Background: a glass code disc has to turn with a motor shaft at up to 6000 rpm, flat and central, in front of an optical chip.

Needs, measured rearwards from the shaft's end shoulder:
1. Shaft: shoulder 15 mm across, spigot 7.99 mm across and 3.3 mm long, M3 thread in its centre.
2. Disc: 26 mm outside, 11.6 mm bore, 0.7 mm thick, front face at 4.4 mm. It is read at 10.7 mm radius.
3. The chip's face is at 6.6 mm. Only something central and under 8 mm across may reach past it, through a hole in the board.
4. The disc can be fitted to this part on the bench.
5. 60,000 a year.

Runout matters most here, so the hub is turned from 6061 aluminium, with bore, end face, pilot and the flange's rear face cut in one holding: a grooving tool reaches behind the flange before the hub is parted off.

Its 8.01 mm bore leaves 0.02 mm on the spigot. The bore is 3.6 mm deep, 0.3 mm more than the spigot, so the hub's end face seats on the shoulder and sets the disc square. A 1.5 mm web closes the bore and takes the head of one M3 screw, which is 5.5 mm across and has room in the board's hole.

A 24 mm flange, 1.5 mm thick, backs the disc beyond the 10.7 mm reading radius and gives the glue a wide ring. An 11.56 mm pilot centres the disc and ends flush with its rear face at 5.1 mm, leaving 1.5 mm to the chip.

The model, in build123d:

```python
"""Encoder hub."""

from build123d import *

HUB_SEAT_D = 8
HUB_SEAT_L = 3.3
ENC_HUB = (14, 24, 2.9, 4.4)  # body, flange, flange from, flange to
DISC = (11.6, 26, 0.7)
ENC_HUB_L = ENC_HUB[3] + DISC[2]


def half_section(points, radius=0, rounded=()):
    """A face of (r, z) points to revolve about z; the corners at the places in rounded get a radius."""
    with BuildSketch(Plane.XZ) as section:
        Polygon(*points, align=None)
        if rounded:
            fillet([section.vertices().sort_by_distance((*points[k], 0))[0] for k in rounded], radius)
    return section.sketch


ENC_HUB_OUTSIDE = [(DISC[0] / 2 - 0.32, ENC_HUB_L), (DISC[0] / 2 - 0.02, ENC_HUB_L - 0.3), (DISC[0] / 2 - 0.02, ENC_HUB[3]), (ENC_HUB[1] / 2, ENC_HUB[3]),
                   (ENC_HUB[1] / 2, ENC_HUB[2]), (ENC_HUB[0] / 2, ENC_HUB[2]), (ENC_HUB[0] / 2, 0.3), (ENC_HUB[0] / 2 - 0.3, 0)]
ENC_HUB_INSIDE = [(HUB_SEAT_D / 2 + 0.3, 0), (HUB_SEAT_D / 2 + 0.005, 0.3), (HUB_SEAT_D / 2 + 0.005, HUB_SEAT_L + 0.3), (3.4 / 2, HUB_SEAT_L + 0.3)]

with BuildPart() as hub:
    revolve(half_section([*ENC_HUB_OUTSIDE, *ENC_HUB_INSIDE, (3.4 / 2, ENC_HUB_L)]), Axis.Z)

result = hub.part
```
